In a ceiling fan the motor's shell turns round this standing part, which also carries a lamp unit below. Heights are from the stator's middle. The stator is 10 mm thick with a 19.5 mm bore. Two 6202 bearings (15 mm bore, 11 mm wide) have their lower faces at +18.5 and -43.5 mm; the upper one is pushed down, the lower one up. A coupling threaded M12 x 1 starts at +32.5 mm and is locked by a 2.5 mm dog-point screw 7 mm higher, after easing back up to one turn. From -48 mm down, a 3.3 mm stack of plates, a 2.5 mm washer and a 6 mm nut are clamped and must not turn. Seven 2.3 mm wires leave at the bottom; four enter sideways at +11.5 mm. Load 150 N and 1.1 Nm, dry, 50,000 a year.

Both bearing seats must run true to the stator seat, so I turn the part from C45 and grind the seats on one axis. It is 110.5 mm long.

The bore is 8 mm, because seven wires packed six round one need 6.9 mm. Counterbores of 9 mm at both ends take cable bushes without narrowing it. A 7 mm side hole lets the four stator wires in.

The bearing seats are 15.005 mm for a light press. The upper bearing stands on a 19.2 mm neck, and the lower one meets a 21 mm collar whose other end stops the stator. The stator seat is 19.54 mm, a 0.04 mm press. Lead-ins of 1 mm start each press straight.

Each end has 15 mm of M12 x 1. The upper thread has a slot 3 mm wide and 5 mm long, so the dog still enters after easing back by one 1 mm pitch. The lower one has a flat 5.3 mm from the axis, which keys the clamped plate.

The model, in OpenSCAD:

```openscad
// Shaft.

$fn = 96;
eps = 0.01;

BEARING_BORE = 15;
BEARING_W = 11;
UPPER_BEARING_Z = 18.5;
LOWER_BEARING_Z = -43.5;
STATOR_BORE = 19.5;
STACK = 10;
SHAFT_BORE = 8;
COLLAR_D = 21;
SHAFT_NECK_D = 19.2;
SHAFT_THREAD = 12;  // M12 x 1
SHAFT_SEAT_D = BEARING_BORE + 0.005;  // 6202 on k5
STATOR_SEAT_D = STATOR_BORE + 0.04;
UPPER_SHOULDER = 32.5;
LOWER_SHOULDER = -48;
THREAD_L = 15;
END_CHAMFER = 0.7;
LEAD_IN = 1;
BUSH_D = 9;  // counterbores, so that the bushes leave the whole bore free
BUSH_L = 4;
KEY_ANGLE = 180;  // the side with lead hole, slot and flat
LEAD_HOLE_D = 7;
LEAD_HOLE_Z = 11.5;
DOG_SLOT = [5, 3];
FLAT_R = 5.3;  // keys the plate clamped at the lower end
FLAT_END = LOWER_SHOULDER - 0.3;
SHAFT_SCREW_Z = 7;

SHAFT_END = LOWER_SHOULDER - THREAD_L;
SHAFT_TOP = UPPER_SHOULDER + THREAD_L;
SHAFT_UPPER = [  // from the end to the collar: diameter, z
    [SHAFT_THREAD - 2 * END_CHAMFER, SHAFT_TOP],
    [SHAFT_THREAD, SHAFT_TOP - END_CHAMFER],
    [SHAFT_THREAD, UPPER_SHOULDER],
    [BEARING_BORE - LEAD_IN / 2, UPPER_SHOULDER],
    [SHAFT_SEAT_D, UPPER_SHOULDER - LEAD_IN],
    [SHAFT_SEAT_D, UPPER_BEARING_Z],
    [SHAFT_NECK_D, UPPER_BEARING_Z],
    [SHAFT_NECK_D, STACK / 2 + LEAD_IN],
    [STATOR_SEAT_D, STACK / 2],
    [STATOR_SEAT_D, -STACK / 2],
    [COLLAR_D, -STACK / 2]
];
SHAFT_LOWER = [
    [SHAFT_THREAD - 2 * END_CHAMFER, SHAFT_END],
    [SHAFT_THREAD, SHAFT_END + END_CHAMFER],
    [SHAFT_THREAD, LOWER_SHOULDER],
    [BEARING_BORE - LEAD_IN / 2, LOWER_SHOULDER],
    [SHAFT_SEAT_D, LOWER_SHOULDER + LEAD_IN],
    [SHAFT_SEAT_D, LOWER_BEARING_Z + BEARING_W],
    [COLLAR_D, LOWER_BEARING_Z + BEARING_W]
];
DOG_SLOT_Z = UPPER_SHOULDER + SHAFT_SCREW_Z + 0.5;  // the coupling is run home and eased back, a turn at most, until the dog drops in

function reversed(list) = [for (i = [len(list) - 1 : -1 : 0]) list[i]];

module turned(profile) {
    rotate_extrude()
        polygon(concat(
            [[0, SHAFT_END]],
            [for (p = profile) [p[0] / 2, p[1]]],
            [[0, SHAFT_TOP]]
        ));
}

module bore() {
    translate([0, 0, SHAFT_END - eps])
        cylinder(d = SHAFT_BORE, h = SHAFT_TOP - SHAFT_END + 2 * eps);
    translate([0, 0, SHAFT_TOP - BUSH_L])
        cylinder(d = BUSH_D, h = BUSH_L + eps);
    translate([0, 0, SHAFT_END - eps])
        cylinder(d = BUSH_D, h = BUSH_L + eps);
}

module lead_hole() {
    translate([0, 0, LEAD_HOLE_Z])
        rotate([0, 90, 0])
            cylinder(d = LEAD_HOLE_D, h = COLLAR_D);
}

module dog_slot() {
    hull()
        for (side = [-1, 1])
            translate([0, 0, DOG_SLOT_Z + side * (DOG_SLOT[0] - DOG_SLOT[1]) / 2])
                rotate([0, 90, 0])
                    cylinder(d = DOG_SLOT[1], h = SHAFT_THREAD);
}

module flat() {
    translate([FLAT_R, -SHAFT_THREAD / 2, FLAT_END - THREAD_L])
        cube([SHAFT_THREAD, SHAFT_THREAD, THREAD_L]);
}

module shaft() {
    difference() {
        turned(concat(SHAFT_LOWER, reversed(SHAFT_UPPER)));
        bore();
        rotate([0, 0, KEY_ANGLE]) {
            lead_hole();
            dog_slot();
            flat();
        }
    }
}

shaft();
```
